In a slant-front desk, two wooden bars slide out of the case to carry the open flap. This crosspiece bears them and closes the top of the drawer opening. It spans 770 mm between two posts 40 mm deep. Heights are from its underside: another rail lies on it at 35 mm, and the bars, 21.5 mm wide and 18.5 mm high, run with their undersides at 16 mm, each 0.5 mm from a post. When somebody leans on the flap, each bar presses down with about 370 N at the front edge. The front must follow the desk's wavy line, whose depth behind the posts' faces is 0 at the middle, 5.5 mm at x = 55, 1 at 82, 7 at 125, 0 at 231, 6 at 310 and 0 at 398. One per desk, 200 desks a year.

The front shows, so the rail is cherry, with its flat back down on the router while a cutter follows the wave. The bars need windows, but closed windows would mean deep pockets with round corners. I cut notches that are open at the top and at the ends instead, and the rail above and the posts close them. Each is 22.5 mm wide and 19 mm high, which gives the bar 0.5 mm at each side and 0.5 mm in height.

Under the bar 16 mm of wood remains. With 370 N about 12 mm from the post, it bends at roughly 3 MPa. Two 8 mm dowels at each end sit at half that height, with 4 mm of wood above and below them.

The model, in OpenSCAD:

```openscad
// Loper rail.

$fn = 96;

WIDTH = 850;
DEPTH = 400;
HEIGHT = 926;
DECK = 744;
POST = 40;
DECK_T = 22;
OUT = WIDTH / 2;
INNER = OUT - POST;
UNDER_DECK = DECK - DECK_T;
PLAY = 0.5;
RIDGE = 82;
RIDGE_Y = 1;
LIP_X = 398;
HANDLE_X = 231;
CENTRE_WAVE = [[0, 0], [55, 5.5]];
WING_WAVE = [[LIP_X, 0], [310, 6], [HANDLE_X, 0], [125, 7]];
APRON_TOP = 391;
DIVIDER_T = 18;
DRAWER_PITCH = 157;
LOPER_RAIL_Z = APRON_TOP + 2 * DRAWER_PITCH - DIVIDER_T;
DOWEL_D = 8;
DOWEL_L = 35;
LOPER_RAIL_DOWELS = [[12, 8], [28, 8]];
LOPER_W = 21.5;
LOPER_Z = 703;
CHANNEL_X = INNER - LOPER_W - 2 * PLAY;

ARC_STEPS = 16;
eps = 0.01;

// A box between three pairs of faces.
module block(x, y, z) {
    translate([x[0], y[0], z[0]])
        cube([x[1] - x[0], y[1] - y[0], z[1] - z[0]]);
}

module end_dowel_holes(dowels) {
    depth = DOWEL_L / 2 + 1;
    for (s = [1, -1], p = dowels)
        translate([s * INNER, p[0], p[1]])
            rotate([0, -s * 90, 0])
                translate([0, 0, -eps])
                    cylinder(d = DOWEL_D, h = depth + eps);
}

function reverse(points) = [for (i = [len(points) - 1 : -1 : 0]) points[i]];

// Points of an arc that leaves its start along x; the end is left out.
function arc(start, end) =
    let (
        d = end - start,
        r = (d * d) / (2 * d[1]),
        sweep = 2 * atan(d[1] / d[0])
    )
    [for (k = [0 : ARC_STEPS - 1])
        let (t = sweep * k / ARC_STEPS)
        start + r * [sin(t), 1 - cos(t)]];

// Two arcs from turn a to turn b, which meet halfway; b is left out.
function ogee(a, b) =
    let (middle = (a + b) / 2, back = arc(b, middle))
    concat(
        arc(a, middle),
        [middle],
        [for (i = [len(back) - 1 : -1 : 1]) back[i]]
    );

// Ogees through all the turns, then an arc up to the ridge.
function run(turns) = concat(
    [for (i = [0 : len(turns) - 2]) each ogee(turns[i], turns[i + 1])],
    arc(turns[len(turns) - 1], [RIDGE, RIDGE_Y])
);

// The serpentine: ogees of two arcs, which meet in the two ridges.
// This is the right half, from the centre to the lip.
function wave() = concat(
    run(CENTRE_WAVE),
    [[RIDGE, RIDGE_Y]],
    reverse(run(WING_WAVE))
);

// Plan of a shaped front, from its crests at y = 0 to a flat back.
module serpentine(back) {
    half = wave();
    polygon(concat(
        half,
        [[LIP_X, back], [-LIP_X, back]],
        [for (i = [len(half) - 1 : -1 : 1]) [-half[i][0], half[i][1]]]
    ));
}

module shaped_rail(height, dowels) {
    difference() {
        intersection() {
            linear_extrude(height = height)
                serpentine(POST);
            cube([2 * INNER, DEPTH, HEIGHT], center = true);
        }
        end_dowel_holes(dowels);
    }
}

module rail() {
    difference() {
        shaped_rail(UNDER_DECK - LOPER_RAIL_Z, LOPER_RAIL_DOWELS);
        for (window = [[CHANNEL_X, OUT], [-OUT, -CHANNEL_X]])
            block(window, [-POST, DEPTH], [LOPER_Z - LOPER_RAIL_Z, POST]);
    }
}

rail();
```
